Job: the driven wheel on the rear end of a long hollow shaft in a robot's wrist. Distances are from the wheel's rear face. The shaft's seat is 28.02 in diameter with a 6 mm key and ends at a shoulder 16 mm ahead. Behind the face the shaft goes on for 4 mm and carries a circlip, 33 over its outside. The shaft is 30 outside and 17 inside, and its nearest bearing is about 140 mm ahead of the wheel. A housing behind has a free bore of 72, from 21 to 33.5 mm back, where it narrows to 42. A motor coupling of 30 diameter turns on the same axis there, at another speed. The pinion has 18 teeth, module 2, 20°, at a centre distance of 80. Peak torque on the wheel is 76 N m, both ways, at 1,220 rpm in grease. The mesh has 0.1 of backlash. Quantity: 100 a year.

The wheel hangs 140 mm out from the shaft's nearest bearing. The tooth force is 76 / 0.062 = 1.2 kN, 1.3 with the separating part, and it would bend the shaft by at least 0.16 mm, more than the backlash. So the wheel gets a ball bearing of its own, 50 x 72 x 12.

A hub reaches back from the toothed disc: 55 in diameter for 21 mm, then a seat of 50.01 for the bearing's 12. The step locates the inner ring. The hub is bored to 40, which leaves 5 mm round the motor coupling and lets the circlip in.

The centre distance gives 62 teeth. They are 16 wide, and so is the bore, which fills the shaft's seat. I turn it from 16MnCr5, broach, hob and case-harden it. Bore, bearing seat and flanks are ground afterwards, so that they run true to each other.

CAD program (build123d, mm):

```python
"""A5 wheel."""

import math
from collections import namedtuple
from build123d import *

GEAR_CASE_X = -383
SPUR_M = 2
SPUR_WHEEL = 62
SPUR_W = 16
WHEEL_5_X = -356
WHEEL_5_BORE = 28
WHEEL_5_HUB = (55, 40)  # outside and bore; it reaches back over the motor coupling into a bearing in the housing behind
KEYS = {12: (4, 2.5, 1.8), 14: (5, 3, 2.3), 19: (6, 3.5, 2.8), 24: (8, 4, 3.3), 28: (6, 3.5, 2.8), 30: (6, 3.5, 2.8), 32: (10, 5, 3.3), 38: (10, 5, 3.3), 45: (6, 3.5, 2.8)}
BEARINGS = {"6001": (12, 28, 8), "6201": (12, 32, 10), "6902": (15, 28, 7), "16101": (12, 30, 8), "6904": (20, 37, 9), "6906": (30, 47, 9), "6909": (45, 68, 12), "6910": (50, 72, 12)}
SEAT = 0.01
Z = Vector(0, 0, 1)
CUT = Mode.SUBTRACT


def outline(points, on=Plane.XY, radius=0):
    """A closed polygon on a plane; a third number on a point, or radius, rounds that corner."""
    edges, ends = [], []
    for before, corner, after in zip([points[-1], *points], points, [*points[1:], points[0]]):
        at, r = Vector(*corner[:2]), corner[2] if len(corner) > 2 else radius
        a, b = (Vector(*before[:2]) - at).normalized(), (Vector(*after[:2]) - at).normalized()
        half = math.radians(a.get_angle(b)) / 2
        ends.append((at + a * (r / math.tan(half)), at + (a + b).normalized() * (r / math.sin(half) - r) if r else None, at + b * (r / math.tan(half))))
    for (start, middle, end), following in zip(ends, [*ends[1:], ends[0]]):
        if middle is not None:
            edges.append(Edge.make_three_point_arc(start, middle, end))
        edges.append(Edge.make_line(end, following[0]))
    face = Face(Wire(edges))
    return on * (face if face.normal_at().Z > 0 else -face)


def oblong(x0, x1, y0, y1):
    return [(x0, y0), (x1, y0), (x1, y1), (x0, y1)]


Turned = namedtuple("Turned", "outer inner")


def stepped(outer, inner=(), edge=0.5):
    """A turned profile as (radius, z) from lists of (diameter, from, to), with a lead-in on every outside corner."""
    def side(steps, out):
        points = []
        for k, (d, z0, z1) in enumerate(steps):
            for z, other, way in ((z0, steps[k - 1] if k else None, 1), (z1, steps[k + 1] if k + 1 < len(steps) else None, -1)):
                rise = out * (d - other[0]) if other else d
                c = edge if rise > 2 * edge + 0.3 else 0
                points += [(d / 2 - out * c, z), (d / 2, z + way * c)][::way] if c and d else [(d / 2, z)]
        return points
    return Turned(side(outer, 1), side(inner, -1))


def half_section(shape, on=Plane.XY):
    inner = shape.inner or [(0, shape.outer[0][1]), (0, shape.outer[-1][1])]
    return outline([*shape.outer, *inner[::-1]], Plane(on.origin, on.x_dir, -on.y_dir))


def turn(shape, on=Plane.XY, mode=Mode.ADD):
    revolve(half_section(shape, on), Axis(on.origin, on.z_dir), mode=mode)


def keyway(d, z0, z1, on=Plane.XY):
    """Broached in a hub, toward +x."""
    width, _, depth = KEYS[d]
    extrude(outline(oblong(0, d / 2 + depth, -width / 2, width / 2), on.offset(z0)), z1 - z0, mode=CUT)


def tooth_flank(module, teeth, backlash):
    """(radius, half angle) up an involute flank of 20 degrees, from the root to the tip."""
    pitch, angle = module * teeth / 2, math.radians(20)
    base, root, tip = pitch * math.cos(angle), pitch - 1.25 * module, pitch + module
    involute = lambda a: math.tan(a) - a
    half = lambda r: (math.pi * module / 2 - backlash) / (2 * pitch) + involute(angle) - involute(math.acos(min(base / r, 1)))
    low = max(base, root + 0.3 * module)
    return [(root, half(low) + 0.12 * module / root), *((r, half(r)) for r in (low + (tip - low) * (k / 4) ** 1.3 for k in range(5)))]


BACKLASH = 0.05


def gear_outline(module, teeth, z):
    """A spur gear with a tooth on +x."""
    flank, edges = tooth_flank(module, teeth, BACKLASH), []
    at = lambda r, a: Vector(r * math.cos(a), r * math.sin(a), z)
    for k in range(teeth):
        mid, step = 2 * math.pi * k / teeth, 2 * math.pi / teeth
        up, down = [at(r, mid - a) for r, a in flank], [at(r, mid + a) for r, a in flank[::-1]]
        edges += [Edge.make_line(*up[:2]), Edge.make_spline(up[1:]), Edge.make_three_point_arc(up[-1], at(flank[-1][0], mid), down[0]), Edge.make_spline(down[:-1]),
                  Edge.make_line(*down[-2:]), Edge.make_three_point_arc(down[-1], at(flank[0][0], mid + step / 2), at(flank[0][0], mid + step - flank[0][1]))]
    return Face(Wire(edges))


SPIGOT_H = 6
ADAPTER_FRONT = GEAR_CASE_X + SPIGOT_H
WHEEL_BEARING_X = ADAPTER_FRONT - BEARINGS["6910"][2]
WHEEL_D = SPUR_M * (SPUR_WHEEL + 2)
WHEEL_5_SEAT = BEARINGS["6910"][0] + SEAT, WHEEL_BEARING_X - WHEEL_5_X, ADAPTER_FRONT - WHEEL_5_X
WHEEL_5_SHAPE = stepped([WHEEL_5_SEAT, (WHEEL_5_HUB[0], WHEEL_5_SEAT[2], 0), (WHEEL_D, 0, SPUR_W)], [(WHEEL_5_HUB[1], WHEEL_5_SEAT[1], 0), (WHEEL_5_BORE, 0, SPUR_W)])
shape = WHEEL_5_SHAPE
module = SPUR_M
teeth = SPUR_WHEEL
bore = WHEEL_5_BORE

z0, z1 = shape.outer[0][1], shape.outer[-1][1]
with BuildPart() as wheel:
    extrude(gear_outline(module, teeth, 0), z1, dir=Z)
    if z0 < 0:
        turn(Turned([point for point in shape.outer if point[1] <= 0 and 2 * point[0] < module * teeth], ()))
    turn(Turned(shape.inner, ()), mode=CUT)
    if bore:
        keyway(bore, z0, z1)

result = wheel.part
```
